Winding shaft of a toy's spring motor. It takes the child's twist from a knob to the spring's ratchet.

- Datum: the torso's middle, z forward along the shaft.
- Front bearing: 2.06 mm bore, z 3.4 to 4.1. A moving plate passes at z 4.2, so the shaft must end before it.
- Ratchet: plastic, 1.98 mm bore, z -2.25 to 3.35. It must not slip.
- Main gear: runs freely on the shaft, 2.06 mm bore, z -6.95 to -2.3.
- Rear bearing: 2.06 mm bore, z -7.8 to -7.0.
- Knob: plastic, its front face at z -15.4, with a 1.68 mm blind hole 7.1 mm deep, which flares to 2.16 mm over its first 0.4 mm. It must not slip either.
- Order: ratchet first; then the main gear and the rear bearing go on over the knob's end; the knob last.
- Torque: 30 N·mm at most.
- Indoor use, greased. 300,000 a year.

Both plastic pieces have to grip the shaft, and the cheap way is to press them on knurls. But main gear and rear bearing slide over the knob's end, and a knurl on 2 mm wire would scrape their 2.06 mm bores.

So the last 6.7 mm is reduced to 1.7 mm and knurled there. A short cone leads up to the full 2.0 mm, which runs in the bearings. A second knurl lies under the ratchet, behind the front bearing and ahead of the main gear.

The shaft is cut from steel wire, formed and pointed in a header, then plated. That wastes no metal, where turning would cut the step away. At 1.7 mm the twist gives 16 × 30 / (π × 1.7³) = 31 MPa, which soft steel carries easily.

It is 26.5 mm long and ends at z 4.0, flush within 0.1 mm of the front bearing's face. Chamfers of 0.15 mm help both ends into their bores.

The part in build123d (millimetres):

```python
"""Arbor."""

import functools
from build123d import *

ARBOR_D = 2.0
KNOB_SEAT_D = 1.7
ARBOR_L = 26.5
ARBOR_FRONT = 4.0
SHAFT_POINT = 0.15
SHAFT_STEP = 0.4
KNOB_FRONT = -15.4


def turned(*points):
    """A solid of revolution about z, through (r, z)."""
    return Solid.revolve(Face(Wire.make_polygon([(r, 0, z) for r, z in points])), 360, Axis.Z)


KNOB_SEAT = KNOB_FRONT - ARBOR_FRONT - SHAFT_STEP
ARBOR_PROFILE = [(0, -ARBOR_L), (KNOB_SEAT_D / 2 - SHAFT_POINT, -ARBOR_L), (KNOB_SEAT_D / 2, SHAFT_POINT - ARBOR_L), (KNOB_SEAT_D / 2, KNOB_SEAT),
                 (ARBOR_D / 2, KNOB_SEAT + SHAFT_STEP), (ARBOR_D / 2, -SHAFT_POINT), (ARBOR_D / 2 - SHAFT_POINT, 0), (0, 0)]


@functools.cache
def make_arbor():
    """Drawn with its front end at z = 0, which is z 4.0 from the torso's middle.

    The knob's seat is stepped down, so that its knurl passes main gear and rear bearing without touching.
    Both knurls are rolled on, but drawn smooth.
    """
    with BuildPart() as arbor:
        add(turned(*ARBOR_PROFILE))
    return arbor.part


result = make_arbor()
```
